- Closes the service opening at the back of a tilting cast housing, through which welding-current brushes are changed.
- Datum: the centre of four M5 threads, 166 across by 86 high, in a flat milled face.
- The opening is 144 × 80, with its centre 2 above the datum.
- The face reaches about 100 to each side, 56 up and 57 down.
- Sleeved copper braids at welding potential loop inside, to within 2.7 mm of the plane of the face.
- It keeps out spatter and dust in any position of the housing, and carries no load beyond a knock or a hand.
- It comes off at each brush change, with a hex key.
- 300 a year.

With live braid 2.7 mm behind the face, nothing may reach inward: no flange, no pressed rib, no nut. That leaves a flat plate. I cut it by laser from 2 mm DC01 sheet, 184 × 104 mm with 4 mm corners, so it needs no tool of its own.

It laps the opening by 20 mm at the sides, 14 mm below and 10 mm above, on a milled face, which keeps spatter out without a gasket. Four 5.5 mm holes take M5 button screws. They lie 9 mm from the edges.

It is handled at every brush change, so its edges are tumbled before powder coating. A dent of nearly 3 mm would press it on the braid's sleeve, so a dented cover must be replaced.

The model, in build123d:

```python
"""Rear cover, seen from outside with y up: its inner face lies on z = 0, and the centre of the four threads is at (0, 30)."""

import math
from typing import NamedTuple
from build123d import *

SHEET = 2
PITCH = {3: 0.5, 4: 0.7, 5: 0.8, 6: 1, 8: 1.25, 10: 1.5, 12: 1.75, 20: 2.5}
CLEAR = {3: 3.4, 4: 4.5, 5: 5.5, 6: 6.6, 8: 9, 10: 11, 12: 13.5}
BOX_Y = 250
REAR_W, REAR_H, REAR_Z, REAR_INSET = 184, 104, 30, 9


def outline(*corners):
    """A face through corners (x, y); a third number rounds that corner, or chamfers it if negative."""
    points, runs = [Vector(*c[:2]) for c in corners], []
    for k, corner in enumerate(corners):
        p, size = points[k], corner[2] if len(corner) > 2 else 0
        back, on = (points[k - 1] - p).normalized(), (points[(k + 1) % len(points)] - p).normalized()
        half = math.radians(back.get_angle(on)) / 2
        leg = size / math.tan(half) if size > 0 else -size
        middle = p + (back + on).normalized() * (size / math.sin(half) - size) if size > 0 else None
        runs.append((p + back * leg, middle, p + on * leg))
    edges = []
    for (a, middle, b), (following, *_) in zip(runs, runs[1:] + runs[:1]):
        if (b - a).length > 1e-6:
            edges.append(Edge.make_line(a, b) if middle is None else Edge.make_three_point_arc(a, middle, b))
        if (following - b).length > 1e-6:
            edges.append(Edge.make_line(b, following))
    face = Face(Wire(edges))
    return face if face.normal_at().Z > 0 else -face


def oblong(width, height, radius, x=0, y=0):
    return outline(*[(x + i * width / 2, y + j * height / 2, radius) for i, j in ((1, -1), (1, 1), (-1, 1), (-1, -1))])


def grid(dx, dy, x=0, y=0):
    return [(x + i * dx / 2, y + j * dy / 2) for i, j in ((1, -1), (1, 1), (-1, 1), (-1, -1))]


SIDES = {"+X": ("+Y", (1, 0, 0), (0, 1, 0)), "-X": ("-Y", (-1, 0, 0), (0, -1, 0)), "+Y": ("-X", (0, 1, 0), (-1, 0, 0)),
         "-Y": ("+X", (0, -1, 0), (1, 0, 0)), "+Z": ("+X", (0, 0, 1), (1, 0, 0)), "-Z": ("-X", (0, 0, -1), (-1, 0, 0))}


def facing(side, at):
    """The plane at that coordinate, as seen from that side."""
    _, normal, right = SIDES[side]
    return Plane([abs(n) * at for n in normal], x_dir=right, z_dir=normal)


class Holes(NamedTuple):
    """A pattern of holes in one face. kind: "tap", "drill" or "ream"; sink: a counterbore's diameter and depth; fine: a pitch that isn't the coarse one."""
    kind: str
    d: float
    depth: float
    side: str
    at: float
    points: list
    through: bool = False
    sink: tuple = None
    fine: float = None

    @property
    def pitch(self):
        return self.fine or PITCH.get(self.d, 0)

    @property
    def drill(self):
        return {"tap": round(self.d - self.pitch + 0.01, 1), "ream": round(self.d - 0.2, 1), "drill": self.d}[self.kind]

    @property
    def drilled(self):
        """Depth of the drill's full diameter."""
        return self.depth + (0.5 if self.through else {"tap": 2 * self.pitch, "ream": 1, "drill": 0}[self.kind])

    def places(self, lift=0):
        return [facing(self.side, self.at).location * Pos(x, y, lift) for x, y in self.points]

    def threads(self):
        return [{"male": False, "d": self.d, "pitch": self.pitch, "from": list(a.position), "to": list(b.position)}
                for a, b in zip(self.places(), self.places(-self.depth))]


REAR_HOLES = Holes("tap", 5, 10, "+Y", BOX_Y, grid(REAR_W - 2 * REAR_INSET, REAR_H - 2 * REAR_INSET, 0, REAR_Z))

with BuildPart() as cover:
    extrude(oblong(REAR_W, REAR_H, 4, 0, REAR_Z), amount=SHEET)
    with Locations(*REAR_HOLES.points):
        Hole(CLEAR[5] / 2)

result = cover.part
```
